Two people lower a 37 kg battery tier onto the one below, without seeing the connector between them. Four posts under its floor must find the way first.

- Datum: the floor's underside, on the post's axis; depths downward.
- The floor is 1.5 mm thick and has a 6 mm hole. Nothing may stand above it.
- Seat in the tier below, when seated: mouth 17.4 mm across at 6 mm, narrowing to a 14.4 mm bore at 8 mm; bottom at 31 mm.
- The connector halves meet when the tier is still 18.5 mm up. By then it must be within 2 mm of its place sideways, and within 0.5 mm once down.
- The tier may arrive 6 mm off.
- The post carries no weight, but takes knocks.
- A connector flange passes 9 mm from the axis.
- Damp air.
- 160,000 a year.

At 30 mm long, the post's tip enters the seat's mouth 24 mm before the tier is down, 5.5 mm ahead of the connector. Seated, it stays 1 mm off the bottom, so no weight rests on it.

The tip is 5 mm across. In a 17.4 mm mouth it finds its way even when the tier is (17.4 - 5) / 2 = 6.2 mm off. A cone only 4.5 mm long then widens to the full 13.6 mm. When the connector halves meet, the full diameter is already in the mouth, with about 1.2 mm of play to each side. In the bore 0.4 mm remains. The connector's flange passes 2.2 mm away.

A 6 mm spigot, 1.5 mm long, centres the post in the floor and ends flush with its upper face. The shoulder round it bears on the floor and keeps the post upright when it is knocked.

Two blows of a cold header form this from C10C wire with no waste, which suits 160,000 a year. The low-carbon steel welds well to the floor, and both are powder-coated together.

CAD program (CadQuery, mm):

```python
"""Locating post."""

import cadquery as cq

WALL = 1.5
POST_D, POST_L, POST_SPIGOT, POST_TIP_D, POST_LEAD_IN = 13.6, 30, 6, 5, 4.5  # the posts lead the connector's shroud

r = POST_D / 2
result = (
    cq.Workplane("XZ")
    .polyline([(0, -POST_L), (POST_TIP_D / 2, -POST_L), (r, POST_LEAD_IN - POST_L), (r, 0),
               (POST_SPIGOT / 2, 0), (POST_SPIGOT / 2, WALL), (0, WALL)])
    .close()
    .revolve(360, (0, 0, 0), (0, 1, 0))
)
```
